A conveyor's gear motor hangs on a steel plate beside an aluminium profile beam. Two of these parts hold the plate off the beam, so that the motor's sprocket lines up with its chain.

Requirements, measured from the beam's face:
- The plate's near face lies at 40 mm.
- An M8 screw runs through each part into a nut in the beam's slot and clamps with 8 kN.
- The slot is 8 mm wide, so only its two lips, in 6063, can carry the clamping force.
- The screws are 50 mm apart. The plate's nearest edge is 15 mm from their axes.
- The chain pulls with up to 221 N, at 50 degrees to the beam, and the motor weighs 3.5 kg.
- The motor is slid along the slot to tension the chain.
- 240 a year.

Length and bore follow from the neighbours: 40 mm, and 9 mm to clear an M8 screw. What is left to choose is the outside diameter, and the slot decides it.

With 20 mm outside, about 156 mm² of the end face lands on the lips beside the 8 mm slot, so 8 kN presses with 51 MPa. A sleeve the size of the screw's head, 13 mm, would leave about 33 mm² and 240 MPa, which crushes 6063. At 20 mm it also stays inside the plate's edge, 10 mm against 15.

It is drilled and parted from 6061 bar, then faced to length, because two unequal spacers would tilt the motor and its sprocket. Being plain and round, it needs no orientation when the motor is slid along the slot. Tumbling takes off the burrs before anodising.

The model, in build123d:

```python
"""Motor spacer."""

from collections import namedtuple
from build123d import *

Z = Vector(0, 0, 1)
CLEARANCE = {3: 3.4, 4: 4.5, 5: 5.5, 6: 6.6, 8: 9}  # ISO 273
Section = namedtuple("Section", "side cells mouth lip room straight depth floor thread void")
P40 = Section(40, 1, 8, 4.5, 20, 3.5, 12.5, 11, 8, 6)
HALF = P40.side / 2
BEAM_Y = 262
BEAM_FACE = BEAM_Y - HALF
MOTOR_FACE = 196
MOTOR_PLATE_T = 6
SPACER_D = 20
SPACER_L = BEAM_FACE - MOTOR_FACE - MOTOR_PLATE_T
STANDING = (Align.CENTER, Align.CENTER, Align.MIN)


def round_bar(d, length, at=(0, 0, 0), way=Z, mode=Mode.ADD):
    with Locations(Plane(at, z_dir=way)):
        Cylinder(d / 2, length, align=STANDING, mode=mode)


with BuildPart() as spacer:
    round_bar(SPACER_D, SPACER_L)
    round_bar(CLEARANCE[8], SPACER_L, mode=Mode.SUBTRACT)

result = spacer.part
```
